- Carries the sole of a plastic foot shell and ties it to a powered ankle's lever.
- Datum: the ankle axis and the foot's centre line.
- The sole is flat, 68 mm below the axis, and reaches 66 mm behind it and 188 ahead. Its edge is rounded at 16 mm. Formed plastic scatters by a tenth or two.
- The lever's inner face is 47 mm outward, with M5 threads at 35 ahead and 47 below, 2 behind and 47 below, and 2 behind and 30 below.
- The shell's side wall bears on this part at 26 ahead and 31 below. A 12 mm nut barrel passes through there to the lever.
- A 24 mm spacer stands at 26 behind and 30 below; stay clear of it.
- A band 40 mm wide and 1.5 thick goes down through two 42 x 4 mm slots in the sole and round under this part. The slots' middles are 105 ahead, one 25 inward and one 45 outward of the centre line; leave the band room to pass.
- Nothing may stand proud toward the shell.
- Loads: 24 N m from the ankle, or 700 N on the ball of the foot, 105 ahead.
- Two a year.

700 N on the ball of the foot governs. I use one piece of 8 mm plate, laser-cut and bent once: a tongue under the sole and an upright beside it. No joint lies between the two. The alloy is 5052-H32, because 6061-T6 would be likely to crack at this bend's 12 mm inner radius.

Where the tongue leaves the upright it is about 44 mm wide. There 700 N x 61 mm = 43 N m gives 91 MPa. Twist adds to that at the bend, and I estimate 165 MPa at the worst point against a yield of 193, still to be tested.

The tongue runs from 46 mm behind the axis to 128 ahead, past the ball of the foot. It passes between the band's slots; at the rear end of the inner one it covers up to 1.5 mm of the width, and about 2 mm stays open for the band. Its top lies 68.15 mm below the axis, which leaves room for the sole's scatter. The upright is 55 mm wide and ends 3 mm short of the spacer. The M5 screws are countersunk from the shell's side, and a 12.2 mm hole passes the nut barrel.

CAD program (CadQuery, mm):

```python
"""Right stirrup."""

import cadquery as cq

PLATE = 8
SHIM = 1
THIGH_X = 164                      # inner faces of the leg's plates, outward from the wearer's middle
OUTER_X = THIGH_X + PLATE + SHIM
STRIP_T = 4
CHANNEL = 1
SHANK_STRIP_X = OUTER_X - STRIP_T
ANKLE_T = 2 * PLATE
ANKLE_X = SHANK_STRIP_X + CHANNEL - ANKLE_T   # ankle link
LEVER_X = ANKLE_X - SHIM - PLATE   # foot lever
SINK_D = {4: 8.96, 5: 11.2, 6: 13.44}   # ISO 10642
CLEAR = {3: 3.4, 4: 4.5, 5: 5.5, 6: 6.6, 8: 9}
BARREL_HOLE = 12.2
FOOT_AXIS, SOLE = 98, 68
STIRRUP_T, STIRRUP_BEND = 8, 12
FOOT_SEATS = [(26, -30, 11, 20), (-26, -31, STIRRUP_T, 20)]               # from the ankle axis
STIRRUP_Y, STIRRUP_TOP, STIRRUP_CORNERS = (-44, 11), -21, (10, 8)
STIRRUP_DEEP = SOLE + 0.15         # room for the scatter of the formed sole
STIRRUP_SOLE = [(18, STIRRUP_Y[1], 8), (18, 46, 17), (-18, 46, 17), (-31, STIRRUP_Y[0], 100), (-18, -128, 18), (28, -128, 18), (14, STIRRUP_Y[0], 11)]
STIRRUP_SCREWS = [(-35, -47), (2, -47), (2, -30)]


def stirrup_root():
    """Where the stirrup's bend starts, from the foot's axis."""
    return LEVER_X - FOOT_AXIS - STIRRUP_T - STIRRUP_BEND


def stirrup():
    """From the foot's axis, on the face that the sole lies on."""
    (front, back), root, top = STIRRUP_Y, stirrup_root(), STIRRUP_TOP + STIRRUP_DEEP
    upright_x = root + STIRRUP_BEND

    sole = (
        cq.Workplane("XY")
        .polyline([(root, front), (root, back)] + [(x, y) for x, y, _ in STIRRUP_SOLE])
        .close()
        .extrude(-STIRRUP_T)
    )
    for x, y, r in STIRRUP_SOLE:
        sole = sole.edges(cq.selectors.NearestToPointSelector((x, y, -STIRRUP_T / 2))).fillet(r)

    bend = (
        cq.Workplane("YZ", origin=(root, 0, 0))
        .moveTo((front + back) / 2, -STIRRUP_T / 2)
        .rect(back - front, STIRRUP_T)
        .revolve(90, (0, STIRRUP_BEND), (-1, STIRRUP_BEND))
    )

    upright = (
        cq.Workplane("XY", origin=(upright_x, front, STIRRUP_BEND))
        .box(STIRRUP_T, back - front, top - STIRRUP_BEND, centered=False)
        .edges("|X and >Z and <Y").fillet(STIRRUP_CORNERS[0])
        .edges("|X and >Z and >Y").fillet(STIRRUP_CORNERS[1])
    )

    return (
        sole.union(bend).union(upright)
        .copyWorkplane(cq.Workplane("ZY", origin=(upright_x, 0, STIRRUP_DEEP)))
        .pushPoints([(z, y) for y, z in STIRRUP_SCREWS])
        .cskHole(CLEAR[5], SINK_D[5], 90)
        .pushPoints([(z, y) for y, z, _, _ in FOOT_SEATS[1:]])
        .hole(BARREL_HOLE)
    )


result = stirrup().mirror("YZ")
```
